Two of this piece together keep the mouth of a pool cleaner's soft silicone tube round under 0.3 bar of suction, and pass the clamping force of its housing on to the tube's flange. From the top of that flange, 44 mm across and 3 mm thick, the tube's neck is 33 mm across with three ridges of 35.6 mm, and a 41 mm bead follows at 11 mm; the housing's nose, 39.6 mm in bore and 44.8 mm outside, comes down over the neck and stops at 2 mm. The flange has two opposite notches, 8.4 mm wide, cut right through it from 40.2 mm across outward, and the nose, a quarter turn on, two tongues 8 mm wide and 1.8 mm long, 40.6 mm across inside, which must keep tube and housing in line; 100,000 pieces a year, in chlorinated water.

A closed ring would have to be forced over the flange or bead, so I make each piece half a ring and lay the two in from the sides. The nose then slides over them and draws them shut. A gap between the halves, 0.2 mm at the flange and widened by the draft to 0.4 mm at the tip, lets them close on the rubber before they meet.

The sleeve is 39.4 mm outside, 11 mm long and tapered at its tip, so that it fills the neck's length and enters the 39.6 mm nose. Its bore of about 35 mm nips the ridges. A flange 44.8 mm across and 2 mm thick lies between nose and rubber and spreads the clamping force.

One tongue, 8 mm wide and 1.8 mm long, drops into the tube's notch, and the cut-outs at both ends of the half take the nose's tongues, so nothing can twist. PP stands chlorine. Both halves come from the same two-plate mould.

The part in build123d (millimetres):

```python
"""Inlet collar. One of two like halves, which are laid round the tube's neck from the sides; the housing's nose draws them shut."""

from build123d import *

CORE_DRAFT = 0.55  # degrees, on the faces where the halves meet
INLET_COLLAR_BORE, INLET_COLLAR_FLANGE, INLET_COLLAR_LENGTH, INLET_COLLAR_SPLIT = 35, 2, 11, 0.2
NOSE_D = 44.8
NOSE_BORE = 39.6
KEY_WIDTH, KEY_BORE, KEY_LENGTH = 8, 40.6, 1.8


def turned(profile):
    """The solid of a profile of (diameter, height) points about Z."""
    with BuildPart() as solid:
        with BuildSketch(Plane.XZ):
            Polygon(*[(d / 2, z) for d, z in profile], align=None)
        revolve(axis=Axis.Z)
    return solid.part


def key(angle, start, end, grown=0.0):
    """A tongue at that angle under the collar's flange, from its root at the height start down to its tapered tip; grown, the notch in that flange for a tongue of the housing's nose."""
    half, lead = KEY_WIDTH / 2 + grown, 0 if grown else 0.8
    with BuildPart() as tongue:
        with BuildSketch(Plane.YZ.rotated((0, 0, angle))):
            Polygon((-half, start), (lead - half, end), (half - lead, end), (half, start), align=None)
        extrude(amount=NOSE_D)
        add(turned([(KEY_BORE - 2 * grown - 0.1, start), (NOSE_D + 2 * grown, start), (NOSE_D + 2 * grown, end), (KEY_BORE - 2 * grown, end)]), mode=Mode.INTERSECT)
    return tongue.part


sleeve = NOSE_BORE - 0.2
with BuildPart() as collar:
    add(turned([(INLET_COLLAR_BORE + 0.8, 0), (NOSE_D, 0), (NOSE_D, INLET_COLLAR_FLANGE), (sleeve, INLET_COLLAR_FLANGE), (sleeve - 0.3, INLET_COLLAR_LENGTH - 1), (sleeve - 1.6, INLET_COLLAR_LENGTH),
                (INLET_COLLAR_BORE - 0.2, INLET_COLLAR_LENGTH), (INLET_COLLAR_BORE + 0.2, 0.3)]))
    with BuildSketch():
        with Locations((INLET_COLLAR_SPLIT / 2, 0)):
            Rectangle(NOSE_D, 2 * NOSE_D, align=(Align.MIN, Align.CENTER))
    extrude(amount=INLET_COLLAR_LENGTH, taper=CORE_DRAFT, mode=Mode.INTERSECT)
    # Its tongue keys it to the tube, and the notches at its ends take the nose's tongues
    add(key(0, 0, -KEY_LENGTH))
    add([key(angle, INLET_COLLAR_FLANGE, 0, 0.2) for angle in (90, 270)], mode=Mode.SUBTRACT)

result = collar.part
```
